- Inner frame of a centrifuge lid: joins the outer shell to hinge, lock and steel rotor guard.
- Datum: rotor axis, z up from the bench, x forward, lid shut.
- Hinge: 4 mm pin at x -88, z 111.75, in two steel eyes whose outer faces lie at y ±42.4. A 2 mm rubber washer beside each needs about a fifth of squeeze.
- At 90° the lid must stop on a steel face 4.1 mm behind the pin's axis; the top edge of that face lies 5.5 mm below the axis.
- Pressed shut, the lid lands on the housing's nose, its wide front. The nose's top rises forward at 36° from about x 80, z 121; the unpressed lid stands 0.6 mm off it.
- Lid spring: a 7.5 mm coil round the pin, between the eyes. Its 1.5 mm leg pushes the lid up at (-72, -35), where the leg's top lies at z 115.5.
- Shell screws, 3.5 mm: (-60, ±82, z 141) and (48, ±80, z 127).
- Guard: cup of 73 mm radius, top at z 140, three 3.5 mm screws on radius 45, at 60°, 180° and 300° from the x axis.
- M5 striker at (71, -59), pulled down with 120 N; M5 spring plunger at (62, -71).
- A view from above to the rotor, at least 18 mm wide.
- Bumped open, each hinge side takes about 170 N.
- 4,000 a year.

So many fixings at different heights suit one moulding: PC-ABS V0 with 2.5 mm walls, parted along its underside.

- The knuckles are 7 mm wide and centred at y ±47.5. That leaves 1.6 mm for each 2 mm washer. Core pins from the sides form their 4.2 mm bores.
- A heel on each knuckle meets the steel face over about 7 × 2.75 mm: 170 N gives 9 MPa.
- Two ribs, 10 mm high, carry each knuckle to the central dome. The knuckles' arms are cored, so they don't sink.
- The dome clears the guard's side by about 1 mm and has three bosses for its screws.
- A chimney, 22 mm wide at its foot, gives the view and lets air down.
- Striker and plunger each get an 11.5 mm boss with a 6 mm bore for an M5 insert, because their threads are adjusted. The insert's hold at 120 N is still to be tested.

The part in FreeCAD (millimetres):

```python
"""Lid liner."""

import FreeCAD as App
import Part
from FreeCAD import Vector
from math import cos, radians, sin, tan

WALL, SPAN = 2.5, 110
EDGE = ((-105, 147.5), (-60, 150), (-14, 147), (31, 138), (74, 116.5), (105, 85), (125, 49), (142, 0))
CROWN = ((-105, 175.5), (-60, 176.5), (-8, 174.5), (44, 164.5), (99.5, 136.5), (129, 99), (150, 54), (172.5, 0))
HEM, NOSE_HALF, NOSE_LEAN = 10, 106, 2  # the nose's lower edge, its half width there, the lean of its sides
SEAM_FOOT = (54.5, 77)
SEAM_KNEE = (77.5, 119.5)
SEAM_SLOPE = 36
DECK = 108
BOSS_D = 7
PILOT_D = 2.8
SHEET_T = 2
WIRE = 1.5
COIL_D = 6
HINGE_X = -88
HINGE_Z = DECK + (COIL_D + WIRE) / 2
EYE_D = 4.2
KNUCKLE_Y = 47.5
KNUCKLE_W = 7
KNUCKLE_R = 5
HEEL, HEEL_REACH, HEEL_T, RIB_H = EYE_D / 2 + SHEET_T, 8.2, 5, 10  # each knuckle's heel stops the open lid on the bracket
STOP_GAP = 0.6
PAN, LINER, LINER_BACK, DOME_R, DOME_TOP = HINGE_Z + (COIL_D + WIRE) / 2, 118.5, -82, 74.5, 140
CUP_SCREWS = [(45 * cos(radians(a)), 45 * sin(radians(a))) for a in (60, 180, 300)]
PAN_OUTLINE = ((-90, -68), (-25, -68), (-25, 50), (-58, 50), (-76, 68), (-90, 68))
LID_SCREWS = ((-60, -82, 141), (-60, 82, 141), (48, -80, 127), (48, 80, 127))
LINER_GAP, CHIMNEY_R, CHIMNEY_TOP = 0.5, 10, 166
STRIKER_AT = (71, -59)
EJECTOR_AT = (62, -71)
STRIKER_M = 5
STRIKER_BOSS = (11.5, 9.5)


def slope(degrees):
    return tan(radians(degrees))


def across(*points, half=130):
    """A side outline (x, z), drawn out to both sides."""
    corners = [Vector(x, -half, z) for x, z in points]
    return Part.Face(Part.makePolygon(corners + corners[:1])).extrude(Vector(0, 2 * half, 0))


def grown(points, amount):
    """An anticlockwise outline (x, y) with its sides moved out by amount."""
    corners = [Vector(x, y, 0) for x, y in points]
    moved = []
    for i, corner in enumerate(corners):
        u = (corner - corners[i - 1]).normalize()
        v = (corners[(i + 1) % len(corners)] - corner).normalize()
        a, b = Vector(u.y, -u.x, 0), Vector(v.y, -v.x, 0)
        p = corner + (a + b) * (amount / (1 + a.dot(b)))
        moved.append((p.x, p.y))
    return moved


def tapered(points, z, height, taper):
    """An anticlockwise outline (x, y) drawn up from z, its sides leaning inward by taper."""
    wires = []
    for rise in (0, height):
        corners = [Vector(x, y, z + rise) for x, y in grown(points, -rise * slope(taper))]
        wires.append(Part.makePolygon(corners + corners[:1]))
    return Part.makeLoft(wires, True, True)


def skin(grow):
    """All that lies under the outer skin, or under one that stands off it."""
    wires = []
    for y, points, slant in ((-SPAN, EDGE, 1.12), (0, CROWN, 1), (SPAN, EDGE, 1.12)):
        curve = Part.BSplineCurve()
        curve.interpolate([Vector(x, y, z) for x, z in points])
        line = curve.toShape()
        moved = []
        for k in range(13):
            u = curve.parameterAtDistance(curve.length() * k / 12, curve.FirstParameter)
            t = line.tangentAt(u)
            moved.append(line.valueAt(u) + Vector(-t.z, 0, t.x) * (grow * slant))
        top = Part.BSplineCurve()
        top.interpolate(moved)
        corner = Vector(moved[0].x, y, -10)
        wires.append(Part.Wire([top.toShape(),
                                Part.LineSegment(moved[-1], corner).toShape(),
                                Part.LineSegment(corner, moved[0]).toShape()]))
    return Part.makeLoft(wires, True, False, False, 8)


def between_sides(half, lean):
    """The room between two side walls that lean inward from the hem."""
    low, high = half + 10 * slope(lean), half - 180 * slope(lean)
    corners = [Vector(-200, y, z) for y, z in ((-low, HEM - 10), (low, HEM - 10), (high, HEM + 180), (-high, HEM + 180))]
    return Part.Face(Part.makePolygon(corners + corners[:1])).extrude(Vector(400, 0, 0))


def seam_line(shift):
    """Knee and far end of the seam between nose and lid, moved into the nose by shift."""
    foot, knee = Vector(*SEAM_FOOT, 0), Vector(*SEAM_KNEE, 0)
    side = (knee - foot).normalize()
    top = Vector(cos(radians(SEAM_SLOPE)), sin(radians(SEAM_SLOPE)), 0)
    a, b = Vector(side.y, -side.x, 0), Vector(top.y, -top.x, 0)
    knee = knee + (a + b) * (shift / (1 + a.dot(b)))
    return [(p.x, p.y) for p in (knee, knee + top * 140)]


def lid_body(inset):
    return skin(-inset).common(between_sides(NOSE_HALF - inset, NOSE_LEAN))


def over_liner(inset):
    """All that lies over the liner's underside, or over a face so far inside it."""
    knee, far = seam_line(-STOP_GAP - inset)
    foot = (knee[0] - (knee[1] - LINER - inset) / slope(SEAM_SLOPE), LINER + inset)

    dome = Part.makeCone(DOME_R + inset, DOME_R - 1 + inset, DOME_TOP + inset - DECK, Vector(0, 0, DECK))
    rim = [e for e in dome.Edges if e.BoundBox.ZMin > DECK + 1]
    dome = dome.makeFillet(8 + inset, rim)
    chimney = Part.makeCone(CHIMNEY_R + 1 + inset, CHIMNEY_R + inset, 180 - DOME_TOP - inset,
                            Vector(0, 0, DOME_TOP + inset))
    dome = dome.fuse(chimney)

    body = across((-100, LINER + inset), foot, far, (-100, far[1]))
    body = body.fuse(tapered(grown(PAN_OUTLINE, -inset), PAN + inset, 6, -10))
    body = body.cut(dome)
    for x, y, z in LID_SCREWS:
        body = body.cut(Part.makeCone(6.3 + inset + 35 * slope(1.5), 6.3 + inset, 35, Vector(x, y, z + inset - 35)))
    return body


def knuckle(y):
    """One hinge knuckle with its arm and heel."""
    start, axis = Vector(HINGE_X, y - KNUCKLE_W / 2, HINGE_Z), Vector(0, 1, 0)
    arm = across((2, -4.5), (20, PAN - HINGE_Z), (20, PAN + 1 - HINGE_Z), (0, KNUCKLE_R - 0.2), (-3, HEEL + HEEL_T),
                 (0.2 - HEEL_REACH, HEEL + HEEL_T), (-HEEL_REACH, HEEL), (-KNUCKLE_R - 0.1, HEEL),
                 (0.1 - KNUCKLE_R, -0.5), half=KNUCKLE_W / 2)
    body = Part.makeCylinder(KNUCKLE_R, KNUCKLE_W, start, axis)
    body = body.fuse(arm.translated(Vector(HINGE_X, y, HINGE_Z))).removeSplitter()
    return body.cut(Part.makeCylinder(EYE_D / 2, KNUCKLE_W, start, axis))


def knuckle_pockets():
    """What is cored out of the knuckles' arms from above."""
    pocket = across((4.3, -1), (15, 4.3), (15.4, 12), (3.8, 12), half=1.5)
    return [pocket.translated(Vector(HINGE_X, y, HINGE_Z)) for y in (-KNUCKLE_Y, KNUCKLE_Y)]


def make_lid_liner():
    part = over_liner(0).cut(over_liner(WALL))
    part = part.common(lid_body(WALL + LINER_GAP))
    side = ((LINER_BACK, 105), (52, 105), (110, 55))
    outline = [(x, -y) for x, y in side] + list(side[::-1])
    part = part.common(tapered(outline, DECK, CHIMNEY_TOP - DECK, 1))

    for y in (-KNUCKLE_Y, KNUCKLE_Y):
        part = part.fuse(knuckle(y))
    part = part.removeSplitter()
    for pocket in knuckle_pockets():
        part = part.cut(pocket)

    # two ribs carry each knuckle to the dome
    inside_dome = Part.makeCylinder(DOME_R + 1, RIB_H + 2, Vector(0, 0, PAN))
    x = HINGE_X - 4
    for knuckle_y in (-KNUCKLE_Y, KNUCKLE_Y):
        for y in (knuckle_y - (KNUCKLE_W - 2) / 2, knuckle_y + (KNUCKLE_W - 2) / 2):
            rib = tapered(((x, y - 0.9), (x + 40, y - 0.9), (x + 40, y + 0.9), (x, y + 0.9)), PAN + 0.5, RIB_H, 0.7)
            part = part.fuse(rib.cut(inside_dome))
    part = part.removeSplitter()

    for x, y, z in LID_SCREWS:
        part = part.cut(Part.makeCylinder(2, 8, Vector(x, y, z - 4)))

    # bosses for the guard
    for x, y in CUP_SCREWS:
        at = Vector(x, y, DOME_TOP)
        part = part.fuse(Part.makeCone(BOSS_D / 2 + 0.1, BOSS_D / 2 - 0.1, 10, at))
        part = part.cut(Part.makeCone(PILOT_D / 2, PILOT_D / 2 + 0.1, 10, at))

    # bosses for inserts
    for x, y in (STRIKER_AT, EJECTOR_AT):
        at = Vector(x, y, LINER)
        part = part.fuse(Part.makeCone(STRIKER_BOSS[0] / 2, STRIKER_BOSS[0] / 2 - 0.2, STRIKER_BOSS[1], at))
        part = part.cut(Part.makeCone(STRIKER_M / 2 + 0.5, STRIKER_M / 2 + 0.4, STRIKER_BOSS[1], at))
    return part.removeSplitter()


result = make_lid_liner()
Part.show(result)
```
